- Job: clamp the outer ring of a servo motor's front bearing against a shoulder in the front casting.
- The bearing is 52 mm outside. Its rear face, the datum, stands 0.15 mm proud of the casting's hub, which is 60 mm across with a small boss at each screw.
- Three M4 screws come through the casting from the front, on an 80 mm circle, at 90°, 210° and 330°. They reach 4 mm behind the datum.
- A 32 mm shaft collar and the bearing's inner ring, about 34 mm across, turn inside it at 2,000 rpm.
- Axial load: up to 200 N toward the rear.
- Room: 6 mm behind the datum, where the winding starts, and 57 mm from the axis.
- 10,000 a year, inside a sealed motor.

With only 4 mm of screw behind the datum, a 3.2 mm nut would leave 0.8 mm for a plate, so the plate itself has to be the nut. I blank it from 4 mm S355 and tap three M4 holes: one diameter of thread in steel, for a share of only 67 N a screw from the axial load. It uses 4 of the 6 mm before the winding.

The 43 mm hole lets the plate reach 4.5 mm in from the bearing's outside all round, and stays more than 4 mm clear of the turning inner ring and collar.

The bearing stands 0.15 mm proud, so the plate touches it first and springs that far before it seats on the bosses. The ring is therefore always clamped.

A triangle with cut, rounded corners puts metal only where the screws are: 5 mm outside each hole, and 13.5 mm beside the bore. The blank is tumbled to take off its burr, then zinc-plated.

CAD program (CadQuery, mm):

```python
"""Bearing retainer."""

from math import cos, radians, sin
import cadquery as cq

RETAINER_PCD = 80
RETAINER_T, RETAINER_HOLE, RETAINER_SIDE, RETAINER_TIP, RETAINER_CORNER = 4, 43, 35, 47, 6


def polar(r, angle):
    return r * cos(radians(angle)), r * sin(radians(angle))


def turned_by(point, angle):
    """A corner (x, y) turned about the origin."""
    c, s = polar(1, angle)
    return point[0] * c - point[1] * s, point[0] * s + point[1] * c


RETAINER_SCREWS = [polar(RETAINER_PCD / 2, 90 + 120 * k) for k in range(3)]


def retainer_corners():
    half = (RETAINER_SIDE - RETAINER_TIP * cos(radians(60))) / sin(radians(60))
    return [turned_by((RETAINER_TIP, side * half), 90 + 120 * k) for k in range(3) for side in (-1, 1)]


retainer = (
    cq.Workplane("XY")
    .polyline(retainer_corners())
    .close()
    .extrude(RETAINER_T)
    .edges("|Z")
    .fillet(RETAINER_CORNER)
    .faces(">Z")
    .workplane(origin=(0, 0, 0))
    .hole(RETAINER_HOLE)
    .pushPoints(RETAINER_SCREWS)
    .hole(4)
)

result = retainer
```
